This is the lower member of a steered axle on a 187 kg outdoor robot. Measure from the axle's centre: x across the robot, y toward its middle.
- Kingpins at x ±246, y 0 turn in plain bushes of 18 mm outside diameter.
- Two upright steel webs, 8 mm thick, stand on it at y ±66 to ±74, from x −60 to +60.
- It runs between bulkheads 152 mm apart.
- The tyres, 416 × 102 mm, have their middle 43 mm outside the kingpins and turn 46°.
- From below, a tool must reach a steering lever's screws within x ±33 and y −32 to +49, and screw heads of 13 mm at (±65.7, −8) and (±72, −46).
- For service the axle rests on stands at x ±200, with pegs for 16 mm holes, at 460 N each.
- Each kingpin loads it with up to 700 N, up or down.
- Mud, water and stones reach it. 80 a year.

The arm is a flat beam with a bush at each end and a good deal of tool access in its middle. One laser-cut plate of 10 mm S355 does all of that without a bend.

It is 148 mm wide at the webs and tapers to a 17 mm radius round each kingpin. A parallel plate would meet the tyres at 46°. Two triangular windows save weight. At their wide end two strips of 23.5 mm remain, and 700 N × 140 mm on 780 mm³ gives 126 MPa. Each window ends about 14 mm short of the peg hole.

A middle opening of 92 × 94 mm lets a driver reach the lever, and 15 mm holes pass the four other screw heads. The bush seats are reamed in line through the welded axle, since welding would pull seats that were finished before.

The model, in FreeCAD:

```python
"""Lower arm."""

import math
import FreeCAD as App
import Part
from FreeCAD import Vector

KING_X = 246
ARM_T = 10
ARM_HALF_X = 60
ARM_HALF_Y = 74
ARM_END_R = 17
LEVER_Y = -10
LEVER_SPREAD = 26
LEVER_REACH = 52
LEVER_HUB_R = 28
LEVER_END_R = 12
LOCK = 45
STOP_PAST = 1
STAND_X, STAND_PEG = 200, 16  # the lower arms rest on axle stands here, to change the battery
BUFFER_X = 72
BUFFER_Y = 46


def holes(spots, d):
    """Tools for holes through the arm."""
    return [Part.makeCylinder(d / 2, ARM_T + 2, Vector(x, y, -1)) for x, y in spots]


def window(points, radius):
    """A tool for an opening through the arm, with rounded corners."""
    corners = [Vector(x, y, -1) for x, y in points]
    prism = Part.Face(Part.makePolygon(corners + corners[:1])).extrude(Vector(0, 0, ARM_T + 2))
    upright = [e for e in prism.Edges if e.BoundBox.ZLength > ARM_T]
    return prism.makeFillet(radius, upright)


def plate_round(circles, thick):
    """A plate with the outline round circles (x, y, r), taken anticlockwise."""
    normals = []
    for (ax, ay, ar), (bx, by, br) in zip(circles, circles[1:] + circles[:1]):
        turn = math.atan2(by - ay, bx - ax) - math.acos((ar - br) / math.hypot(bx - ax, by - ay))
        normals.append(Vector(math.cos(turn), math.sin(turn), 0))
    turns = []
    for k, (x, y, r) in enumerate(circles):
        centre = Vector(x, y, 0)
        middle = (normals[k - 1] + normals[k]).normalize()
        turns.append([centre + n * r for n in (normals[k - 1], middle, normals[k])])
    edges = []
    for turn, after in zip(turns, turns[1:] + turns[:1]):
        edges.append(Part.Arc(*turn).toShape())
        edges.append(Part.LineSegment(turn[-1], after[0]).toShape())
    return Part.Face(Part.Wire(edges)).extrude(Vector(0, 0, thick))


def axle_arm(window_end):
    x, y = ARM_HALF_X + 2, ARM_HALF_Y - 10
    plate = plate_round([(KING_X, 0, ARM_END_R), (x, y, 10), (-x, y, 10), (-KING_X, 0, ARM_END_R), (-x, -y, 10), (x, -y, 10)], ARM_T)
    tools = [window([(s * 96, -42), (s * window_end, 0), (s * 96, 42)], 8) for s in (-1, 1)]
    tools += holes([(-KING_X, 0), (KING_X, 0)], 18)
    return plate.cut(tools)


def lock_stops():
    """Where two M8 screw heads meet the lever's flanks, just past full lock."""
    flank = math.atan2(LEVER_REACH, LEVER_SPREAD) - math.acos((LEVER_HUB_R - LEVER_END_R) / math.hypot(LEVER_SPREAD, LEVER_REACH))
    at = Vector(LEVER_SPREAD, LEVER_REACH, 0) + Vector(math.cos(flank), math.sin(flank), 0) * (LEVER_END_R + 6.5)
    at = App.Rotation(Vector(0, 0, 1), -LOCK - STOP_PAST).multVec(at)
    return [(s * at.x, at.y + LEVER_Y) for s in (-1, 1)]


arm = axle_arm(STAND_X - 10)
tools = holes([(-STAND_X, 0), (STAND_X, 0)], STAND_PEG)  # for the stands' pegs
tools.append(window([(-46, -40), (46, -40), (46, 54), (-46, 54)], 12))  # the driver's way to the lever
tools += holes([(s * BUFFER_X, -BUFFER_Y) for s in (-1, 1)] + lock_stops(), 15)

result = arm.cut(tools)
Part.show(result)
```
